Cables hang in a chain in front of a vertical steel ram and must turn into it through a small box. This part closes the box's bottom and front. Datum: the ram's front face, and the level 60 mm below the middle of the ram's opening.

- The cables, up to 22 mm thick, come down through the box's top, 215 mm ahead of the datum.
- They leave through an opening in the ram, 220 mm wide and 150 mm high, centred 60 mm up.
- A frame 4.8 mm thick lies on the ram; the part starts from it. The frame reaches 8 mm below the datum, and its window, 225 mm wide, runs from 15 to 215 mm up.
- The top plate's upper face is at 230 mm. Two flat side plates, 249.7 mm apart inside, will be cut to the part's profile.
- Nothing may snag a cable that is pushed in from above.
- Room ahead of the ram: 450 mm.
- The chain loads the box with about 150 N.
- 30 a year.

Cables pushed in from above should find their own way to the ram, so the bottom is a chute. One strip of 2.66 mm S235 sheet, 249.7 mm wide, makes floor, slope and front with two bends.

The floor runs level, 13 mm above the datum, from the frame to 130 mm ahead. From there the sheet climbs 127 mm over 250 mm, a slope of 27 degrees. The cables land on it 215 mm out and slide toward the opening. At that point there is still about 170 mm of height below the top plate for the 22 mm cable to bend.

The frame's window sets the floor's height, for it begins at 15 mm. A floor on the datum would have its upper face at 2.7 mm and end in a step of 12.3 mm, where the cables would snag. At 13 mm its upper face is 15.7 mm up, 0.7 mm above the window's edge, and the cables slide across into the ram. The 21 mm of frame below the floor take its weld from underneath.

The front stands upright from 140 to 230 mm, 380 mm ahead of the ram. Its upper edge covers the edge of the top plate.

Both bends have a 3 mm inside radius, so no sharp fold faces the cables. The side plates are welded along the strip's edges and stiffen it, so 150 N needs no thicker sheet.

The model, in CadQuery:

```python
"""End box wrap. x runs ahead from the ram's face, y up from the datum, and z across from the middle of the width."""

import math

import cadquery as cq

T3 = 2.66
T5 = 4.76
END_BOX_W = 255
END_BOX_H = 230
END_BOX_DEPTH = 380
END_BOX_FACE = 90
END_BOX_SOLE = 130
END_BOX_FLOOR = 13  # lifts the floor's upper face just above the lower edge of the frame's window, at 15
BEND_RADIUS = 3

END_BOX = [(T5, END_BOX_FLOOR), (END_BOX_SOLE, END_BOX_FLOOR), (END_BOX_DEPTH, END_BOX_H - END_BOX_FACE), (END_BOX_DEPTH, END_BOX_H)]

# The inner face of the sheet, with its corners on the mitres of the bends
slope = math.atan2(END_BOX_H - END_BOX_FACE - END_BOX_FLOOR, END_BOX_DEPTH - END_BOX_SOLE)
inner = [
    (T5, END_BOX_FLOOR + T3),
    (END_BOX_SOLE - T3 * math.tan(slope / 2), END_BOX_FLOOR + T3),
    (END_BOX_DEPTH - T3, END_BOX_H - END_BOX_FACE + T3 * math.tan((math.pi / 2 - slope) / 2)),
    (END_BOX_DEPTH - T3, END_BOX_H),
]

wrap = (
    cq.Workplane("XY")
    .polyline(END_BOX + inner[::-1])
    .close()
    .extrude(END_BOX_W / 2 - T3, both=True)
)

# Bends
for corners, radius in ((inner[1:3], BEND_RADIUS), (END_BOX[1:3], BEND_RADIUS + T3)):
    for x, y in corners:
        wrap = wrap.edges(cq.selectors.NearestToPointSelector((x, y, 0))).fillet(radius)

result = wrap
```
